A press guard has a small hinged door through which the fitter looks at the cylinder. The door's frame is slotted aluminium profile; this is its pane.

- Clear opening: 274 mm wide, 474 mm high. A slot 8.2 mm wide and 9 mm deep runs round all four sides.
- Rubber channels made for a 5 mm pane line the two upright slots, with 1 mm of rubber behind the pane's edge.
- In the top and bottom slots, screw heads end 8 mm outside the opening at each side. They lie 2.2 to 6.6 mm deep in the slot and are widest at their shallow end.
- It must be seen through, and take a 100 N push at its middle.
- The hall runs from 10 to 40 °C, and the pane must not bind in its frame.

Twelve are needed a year.

Clear acrylic, 5 mm thick, suits the rubber channels and comes off the laser with a clean edge, so it needs no further work.

The pane is 286 × 489 mm. It stands on the bottom slot's floor, 9 mm deep, and reaches 6 mm into the other three slots. That leaves 3 mm above it and, after the rubber, 2 mm at each side. Over 30 °C the long way grows by about 1 mm, so it cannot bind.

Its lower corners are notched 5 × 5 mm with a 4 mm radius. The notches end below the widest part of the screw heads, which lies 6.1 to 6.8 mm above the slot's floor, so the gap there stays 2 mm, as at the upper corners. That is enough, since the pane's width grows by only 0.6 mm over 30 °C. The radius avoids a sharp corner where acrylic would start to crack.

A 100 N push, carried by a 274 mm square of the pane alone, gives 100 × 274 / 4 = 6.9 N m and about 6 MPa.

The model, in CadQuery:

```python
"""Door window."""

import cadquery as cq

PROFILE = 30
SLOT_DEPTH = 9
GUARD_FRONT = 190  # centre lines
MID_Z, TOP_Z = 1310, 1880
HINGE_POST_X = 560
DOOR_GAP = 3
DOOR_X = (GUARD_FRONT + PROFILE + DOOR_GAP, HINGE_POST_X - PROFILE - DOOR_GAP)
DOOR_Z = (MID_Z + PROFILE + DOOR_GAP, TOP_Z - PROFILE - DOOR_GAP)
PANE_T, PANE_SIDE, PANE_TOP, PANE_NOTCH = 5, 6, 6, 5  # a pane stands on its slot's floor and can grow by 3 upward and 4 across


def between(a, b):
    """The clear length between two profiles on these centre lines."""
    return b - a - PROFILE


def pane(width, height):
    """An acrylic sheet that reaches into the slots round its opening; its lower corners clear the screw heads."""
    wide, high = width + 2 * PANE_SIDE, height + SLOT_DEPTH + PANE_TOP
    corners = (
        cq.Workplane("XY")
        .pushPoints([(-wide / 2, 0), (wide / 2, 0)])
        .rect(2 * PANE_NOTCH, 2 * PANE_NOTCH)
        .extrude(PANE_T)
        .edges("|Z")
        .fillet(4)
    )
    return cq.Workplane("XY").center(0, high / 2).rect(wide, high).extrude(PANE_T).cut(corners)


result = pane(between(*DOOR_X), between(*DOOR_Z))
```
